A hand-worked slide latch in a rack panel needs something to push it outward and bring it back.

Take the inner edge of the panel's window as x 0 and the panel's front face as y 0, rearward positive. The push reacts on that edge, which is 1.2 mm thick and powder coated; don't scrape it. The latch's bearing wall faces it at x 10 at rest and x 4 when drawn. A stop on the latch fills the middle 14 mm of the width down to y 1.6 and meets the edge at full travel.

Room: 24.8 mm wide, y 0 to 12, open at the sides for fitting by hand. The latch's bezel lies on the panel's face and closes the room at y 0, in front of the edge too. The latch's floor can be shaped to the spring. Force on the latch: at least 5 N at rest, no more than 15 N drawn. Indoors, dry, up to 45 °C. Quantity: 10,000 a year.

Only 1.2 mm of edge is there to push on, and a compression coil would slip off it. A torsion spring can keep its coils behind the sheet and reach the edge with thin legs.

I use two coils joined by a bridge, so that it pushes evenly across the width. The bridge bears on the latch at y 2.4, behind the stop. That is 2 mm deeper than the feet, so the spring also presses its feet forward on the bezel and its coils rearward; the latch's floor must follow the coils closely to hold them. Each free leg ends in a 3.6 mm foot lying along the edge, so round wire touches the powder and the middle stays free for the stop.

The wire is 0.8 mm stainless spring steel, formed on a wire former, with no plating needed. Coils of 4 mm mean diameter and about 10.4 turns give 30 N·mm/rad each. Fitted 40° wound up, the pair pushes with about 7.5 N. Drawing the latch closes the legs by 53° more and gives about 13 N. Both movements wind the coils tighter. Overall width is 24.4 mm.

CAD program (CadQuery, mm):

```python
"""Latch spring, as fitted, with the latch at rest.

x 0 is the outer end of the latch's bezel, so the window's inner edge lies at x -46 and the
bearing wall at x -36. y 0 is the panel's front face, and z 0 the middle of the width.
"""

import cadquery as cq
from math import acos, atan2, cos, degrees, hypot, radians, sin, tan

CUTOUT_L = 39.5
POCKET_L = 26.5
POCKET_LAND = 8
POCKET_DRAFT = 2
WALL = 1.5
OUTER_X = WALL - POCKET_LAND  # the latch's outer wall, which rests on the window's outer edge
INNER_X = -POCKET_LAND - POCKET_L - WALL  # the latch's bearing wall
EDGE_X = OUTER_X - CUTOUT_L  # the window's inner edge
WIRE, COIL_R, COILS, COIL_PITCH, SPRING_W = 0.8, 2, 10, 0.85, 23.6
LEG, FOOT, BRIDGE_LEG, BRIDGE_Y, WIRE_BEND_R = 8, 3.6, 6.1, 2.4, 1.6
TIP = cq.Vector(EDGE_X + WIRE / 2, WIRE / 2, 0)
BRIDGE = cq.Vector(INNER_X + BRIDGE_Y * tan(radians(POCKET_DRAFT)) - WIRE / 2, BRIDGE_Y, 0)


def coil_centre(travel):
    """Where the coils lie in the latch when it is drawn back by travel."""
    tip = TIP + cq.Vector(travel, 0, 0)
    span, to_tip, to_bridge = BRIDGE - tip, hypot(LEG, COIL_R), hypot(BRIDGE_LEG, COIL_R)
    angle = acos((span.Length**2 + to_tip**2 - to_bridge**2) / (2 * span.Length * to_tip))
    angle += atan2(span.y, span.x)
    return tip + cq.Vector(cos(angle), sin(angle), 0) * to_tip


COIL = coil_centre(0)
LEAN = degrees(atan2(COIL.x - TIP.x, COIL.y - TIP.y) - atan2(COIL_R, LEG))
BRIDGE_LEAN = degrees(atan2(BRIDGE.x - COIL.x, COIL.y - BRIDGE.y) - atan2(COIL_R, BRIDGE_LEG))
WRAP = 360 * COILS + 180 - LEAN - BRIDGE_LEAN
COIL_L = COIL_PITCH * WRAP / 360

tip = TIP - cq.Vector(0, 0, SPRING_W / 2)
coil = cq.Wire.makeHelix(COIL_PITCH, COIL_L, COIL_R, lefthand=True).moved(
    cq.Location(cq.Vector(COIL.x, COIL.y, tip.z), cq.Vector(0, 0, 1), 180 - LEAN)
)
toe = tip + cq.Vector(0, 0, FOOT)
leg = cq.Wire.makePolygon([toe, tip, coil.startPoint()]).fillet(WIRE_BEND_R)
bridge = cq.Wire.makePolygon(
    [coil.endPoint(), BRIDGE + cq.Vector(0, 0, tip.z + COIL_L), BRIDGE]
).fillet(WIRE_BEND_R)
half = leg.Edges() + coil.Edges() + bridge.Edges()
path = cq.Wire.assembleEdges(half + [edge.mirror("XY") for edge in reversed(half)])

result = (
    cq.Workplane(cq.Plane(origin=toe.toTuple(), xDir=(1, 0, 0), normal=(0, 0, -1)))
    .circle(WIRE / 2)
    .sweep(path, transition="transformed")
)
```
